- Holds one end of a pump shaft in line with the housing bore. One at each end; a common part is wanted.
- Datum: end face of the housing, on the shaft axis.
- Housing: 79.92 mm bore, at least 4 mm deep, with a 78 mm tunnel behind it; four M5 threads at ±39 mm across and ±28 mm up. Air ducts outside 88 mm diameter must stay open.
- Bearing: 12 × 28 × 8 mm. At the front its outer face lies 5 mm outside the datum. At the rear it slides, with a 1.5 mm wave spring outside it.
- Radial load: up to 275 N, upward.
- Front neighbour: a fan whose hub starts 12 mm out.
- Rear neighbour: a circuit board, carried 11 mm out on M3 screws at ±22 mm both ways.
- Some air should pass through. Liquid from a torn diaphragm must not run out at the bottom.
- 4,000 a year.

At 4,000 a year, one die-cast part for both ends pays for its tool. I choose A380 and machine only the faces that matter: spigot, flange and bearing seat, all in one set-up so that they run true.

The spigot is 79.87 mm across and 3 mm long, a close slip fit in the housing. The bearing seat is 9.5 mm deep. That holds the 8 mm bearing plus the 1.5 mm spring at the rear, while at the front the bearing rests directly on the lip.

The flange is 88 mm across and 4 mm thick, with four lobes reaching out to the screws, so the ducts stay open. Four stands, 11 mm high, carry the board. At the front they are unused but stay behind the fan's hub face. Three windows of about 14 mm pass air at the top and sides, with none at the bottom.

The holes in the stands are blind, 9 mm deep from the top of the stand, which leaves 2 mm of the flange closed behind them. If they went right through, the lower two would stay open at the front, 22 mm below the shaft, and liquid standing about 16 mm deep in the housing would run out there.

The part in CadQuery (millimetres):

```python
"""Bearing carrier."""

import math

import cadquery as cq

motor_d = 80
motor_seat_d = motor_d - 0.08
carrier_screws = [(x, z) for x in (-39, 39) for z in (-28, 28)]  # about the shaft
snug = 0.02
play = 0.05
spring_h = 1.5  # the front bearing locates the shaft; the rear one slides in its seat against a wave spring of this fitted height
main_bearing = (12, 17.1, 28, 8)
shoulder_y = 3
flange_d, flange_t, boss_h, stand_h, stand_at, window_r = 88, 4, 7.5, 11, 22, 27.5


def turned(profile):
    """Revolves points (radius, height)."""
    return cq.Workplane("XZ").polyline(profile).close().revolve(360, (0, 0), (0, 1))


spigot_l = 3
carrier_seat_d, carrier_lip_d, carrier_seat_z, spigot_r = main_bearing[2] + snug, 24, main_bearing[3] - shoulder_y, (motor_seat_d - play) / 2
boss_in = shoulder_y + spring_h
stands = [(x, y) for x in (-stand_at, stand_at) for y in (-stand_at, stand_at)]


def carrier_form():
    """The bearing carrier with its windows, before the bearing seat, bore and screw holes are cut; z points out of the housing from its end face, and y points up."""
    form = turned([(0, 0), (flange_d / 2, 0), (flange_d / 2 - 0.2, flange_t), (0, flange_t)])
    for x, y in carrier_screws:
        lug = (
            cq.Workplane("XY")
            .center(0.9 * x, 0.9 * y)
            .slot2D(0.2 * math.hypot(x, y) + 12, 12, math.degrees(math.atan2(y, x)))
            .extrude(flange_t, taper=3)
        )
        form = form.union(lug)
    form = form.union(turned([(0, -boss_in), (17.5, -boss_in), (18, 0), (18, flange_t), (17.5, boss_h), (0, boss_h)]))
    form = form.union(turned([(36.5, 0), (37, -spigot_l), (spigot_r, -spigot_l), (spigot_r, 0)]))
    stand = turned([(0, flange_t), (3.6, flange_t), (3.2, stand_h), (0, stand_h)])
    for x, y in stands:
        form = form.union(stand.translate((x, y, 0)))
    form = (
        form.edges("%CIRCLE")
        .filter(lambda e: e.IsClosed() and e.radius() < 37 and -0.01 < e.Center().z < flange_t + 0.01)
        .fillet(1)
    )
    # windows for air; none is at the bottom, where a torn diaphragm's liquid would run out
    window = turned([(0, 0), (6.7, 0), (7.2, flange_t), (0, flange_t)])
    for x, y in [(window_r, 0), (0, window_r), (-window_r, 0)]:
        form = form.cut(window.translate((x, y, 0)))
    return form


bearing_seat = cq.Workplane("XY", origin=(0, 0, carrier_seat_z)).circle(carrier_seat_d / 2).extrude(-10)

carrier = (
    carrier_form()
    .cut(bearing_seat)
    .copyWorkplane(cq.Workplane("XY", origin=(0, 0, stand_h)))
    .pushPoints([(0, 0)])
    .hole(carrier_lip_d)
    .pushPoints(carrier_screws)
    .hole(5.5)
    .pushPoints(stands)
    .hole(3, 9)  # blind: at the front no screw closes them, and liquid would run out
)

result = carrier
```
